- This is the body of the sweeping roller under a robot vacuum. It holds the sweeping strips and passes the torque along.
- Datum: the roller's axis.
- Six strips, three of rubber and three of bristles, evenly spaced. Each has a foot 3.6 mm wide and 1.8 mm high, 5.9 to 7.7 mm from the axis, and a neck up to 1.6 mm wide. They are 141.1 mm long and are pushed in from the end.
- Rubber tips run at 16.9 mm radius, bristle tips at 18 mm. The rubber needs 6 mm free to bend.
- Two polypropylene end caps, 141.5 mm apart, close the ends for good. Each has a hexagonal plug, 7.4 mm across flats and 9 mm long.
- Torque 0.045 N m, 0.11 N m at a jam; 1,350 rpm.
- Hair, grit and damp. 20,000 a year.

The strips slide in from the end, so the section can be the same all along. That suits an extruded profile, sawn to 141.5 mm. A moulded core would need draft: at half a degree a slot would change by 1.2 mm a side over this length, and the strips would rattle at one end.

The material is polypropylene, because the caps are. Like fuses with like, so the caps can be welded on ultrasonically and no screw is left to collect hair.

Six T-slots hold the strips. Each foot is 3.8 mm wide and 2 mm high, 0.2 mm over the strip's, behind a 1.8 mm neck. The outer radius of 10.5 mm leaves 2.7 mm of material over the feet and 6.4 mm of free rubber.

The hexagonal bore is 7.6 mm across flats and takes the torque from the plugs by shape as well as by the weld. Its flats face the slots, which leaves 2 mm between bore and slot. With corners there, only 1.4 mm would be left.

CAD program (OpenSCAD, mm):

```openscad
// Roller core.

$fn = 96;

CORE_R = 10.5;
SLOTS = 6;
SLOT_FOOT = [5.8, 7.8, 1.9];  // inner radius, outer radius, half width
SLOT_NECK = 0.9;              // half width

CORE_FROM = -67.5;
CORE_TO = 74;

function turn(p, a) = [p.x * cos(a) - p.y * sin(a), p.x * sin(a) + p.y * cos(a)];

// The roller's core: six T-slots for blades and bristle strips.
module core_profile() {
    r0 = SLOT_FOOT[0];
    r1 = SLOT_FOOT[1];
    w = SLOT_FOOT[2];
    n = SLOT_NECK;
    edge = sqrt(CORE_R * CORE_R - n * n);
    slot = [
        [edge, -n], [r1, -n], [r1, -w], [r0, -w],
        [r0, w], [r1, w], [r1, n], [edge, n],
        for (a = [15, 25, 35, 45]) CORE_R * [cos(a), sin(a)]
    ];
    polygon([for (k = [0 : SLOTS - 1]) for (p = slot) turn(p, 360 / SLOTS * k)]);
}

// The hexagon through the core, which the end caps drive.
module core_bore() {
    rotate(30) circle(r = 4.4, $fn = 6);
}

translate([0, 0, CORE_FROM])
    linear_extrude(height = CORE_TO - CORE_FROM)
        difference() {
            core_profile();
            core_bore();
        }
```
